The 7.3 kg battery of a spray drone, 92 mm long and 152 mm wide, stands upright in a cradle that hangs in an opening of the tail. Taking the battery's centre and the level of the cradle's screws as datum, the opening's side walls lie 84 mm to each side and spread 1° downward, with M4 screws 42 mm ahead, 20 mm ahead (shared with the hold-down strap) and 2 mm behind; the battery's underside is 120 mm below, on two rubber pads 40 x 18 x 4 mm, centred 67 mm to each side and 16 mm ahead. Landings double the weight, the bay gets wet when the drone is washed, and 2,000 are needed a year.

A U of sheet does everything here: two sides screwed flat to the opening's walls, and a floor for the pads. It is laser-cut from 2 mm 5052-H32, which folds cleanly at a 2 mm radius, bent twice and powder coated. The sides lean 1 degree, as the walls do.

The pads stand close to the sides, so the floor hardly bends. At twice the weight each pad carries 72 N, 17 mm from the fold. The weight sits near the floor's rear edge; if only 20 mm of the fold takes it, that is about 90 MPa, under half of the yield strength.

The floor ends 4 mm behind the battery's centre. That carries the weight but does not steady it, so the battery needs guides higher up. An ear at the top runs 6 mm further back and gives the rear screw its edge distance.

Two rows of three slots on each side save weight, and two long slots in the floor also let wash water out.

The part in FreeCAD (millimetres):

```python
"""Battery cradle, in the drone's own coordinates: x points to the rear and z up.

The battery's centre lies at x = 209, y = 0, and the cradle's screws at z = 393.
"""

import math
import FreeCAD as App
import Part
from FreeCAD import Vector


def tan(degrees):
    return math.tan(math.radians(degrees))


FAR = 600
DRAFT = 1
CLEARANCE = {3: 3.4, 4: 4.5, 5: 5.5}
BRACKET_BOSS = 9
TRAY_WALL = 3
TAIL_RIM = 440
RAMP_FROM = (220, 385)  # (x, z) on the underside of the tail's floor; only z is used here
BAY_Y = 80
COAMING_Y = 83
CRADLE_X, CRADLE_Z, CRADLE_T, CRADLE_R = (140, 213), 267, 2, 2
CRADLE_TOP = 402
CRADLE_EAR = (219, 386)
CRADLE_SCREWS = (167, 211)
STRAP_X = 189
SLOT_W, SLOT_PITCH, SLOT_L, SLOT_ROWS = 12, 25, 55, (306, 367)
FLOOR_SLOT_L = 112


def coaming_y(z):
    """Half the width of the rear tray's opening for the battery."""
    return COAMING_Y + (TAIL_RIM - z) * tan(DRAFT)


BRACKET_SOLE = RAMP_FROM[1] + TRAY_WALL + 0.5
CRADLE_SCREW_Z = BRACKET_SOLE + BRACKET_BOSS / 2
CRADLE_MID, CRADLE_W = sum(CRADLE_X) / 2, CRADLE_X[1] - CRADLE_X[0]


def wall_side(offset):
    """Bottom and top (y, z) of the wall's face at this offset from its middle."""
    bottom = CRADLE_Z + CRADLE_T / 2 - offset
    slant = math.radians(DRAFT)
    return [
        (coaming_y(bottom) - CRADLE_T / 2 + offset / math.cos(slant), bottom),
        (coaming_y(CRADLE_TOP) - CRADLE_T / 2 + offset * math.cos(slant),
         CRADLE_TOP + offset * math.sin(slant)),
    ]


def slot(centre, along, across, length, through):
    """A round-ended slot of width SLOT_W, extruded by the vector through."""
    a = along * ((length - SLOT_W) / 2)
    b = across * (SLOT_W / 2)
    tip = along * (length / 2)
    wire = Part.Wire([
        Part.LineSegment(centre - a + b, centre + a + b).toShape(),
        Part.Arc(centre + a + b, centre + tip, centre + a - b).toShape(),
        Part.LineSegment(centre + a - b, centre - a - b).toShape(),
        Part.Arc(centre - a - b, centre - tip, centre - a + b).toShape(),
    ])
    return Part.Face(wire).extrude(through)


X, Y, Z = Vector(1, 0, 0), Vector(0, 1, 0), Vector(0, 0, 1)

# U-shaped channel, with its bends rounded inside and outside
outer, inner = wall_side(CRADLE_T / 2), wall_side(-CRADLE_T / 2)
half = [*outer, *reversed(inner)]
points = [Vector(CRADLE_X[0], y, z) for y, z in half]
points += [Vector(CRADLE_X[0], -y, z) for y, z in reversed(half)]
profile = Part.Face(Part.makePolygon(points + points[:1]))
part = profile.extrude(X * (CRADLE_EAR[0] - CRADLE_X[0]))
for z, radius in ((CRADLE_Z, CRADLE_R + CRADLE_T), (CRADLE_Z + CRADLE_T, CRADLE_R)):
    bends = [
        e for e in part.Edges
        if e.BoundBox.XLength > 1 and abs(e.CenterOfMass.z - z) < 0.01
    ]
    part = part.makeFillet(radius, bends)

# Behind the cradle only the ears remain
below_ears = Part.makeBox(
    CRADLE_W, 4 * BAY_Y, FAR, Vector(CRADLE_X[1], -2 * BAY_Y, CRADLE_EAR[1] - FAR)
)
corner = [
    e for e in below_ears.Edges
    if abs(e.CenterOfMass.x - CRADLE_X[1]) < 0.01
    and abs(e.CenterOfMass.z - CRADLE_EAR[1]) < 0.01
]
part = part.cut(below_ears.makeFillet(CRADLE_R, corner))

# Slots and screw holes through both walls
for z in SLOT_ROWS:
    for x in (CRADLE_MID - SLOT_PITCH, CRADLE_MID, CRADLE_MID + SLOT_PITCH):
        part = part.cut(slot(Vector(x, -2 * BAY_Y, z), Z, X, SLOT_L, Y * (4 * BAY_Y)))
for x in (*CRADLE_SCREWS, STRAP_X):
    part = part.cut(
        Part.makeCylinder(CLEARANCE[4] / 2, 4 * BAY_Y, Vector(x, -2 * BAY_Y, CRADLE_SCREW_Z), Y)
    )

# Slots through the floor
for x in (CRADLE_MID - SLOT_PITCH, CRADLE_MID + SLOT_PITCH):
    part = part.cut(slot(Vector(x, 0, 0), Y, X, FLOOR_SLOT_L, Z * FAR))

result = part
Part.show(result)
```
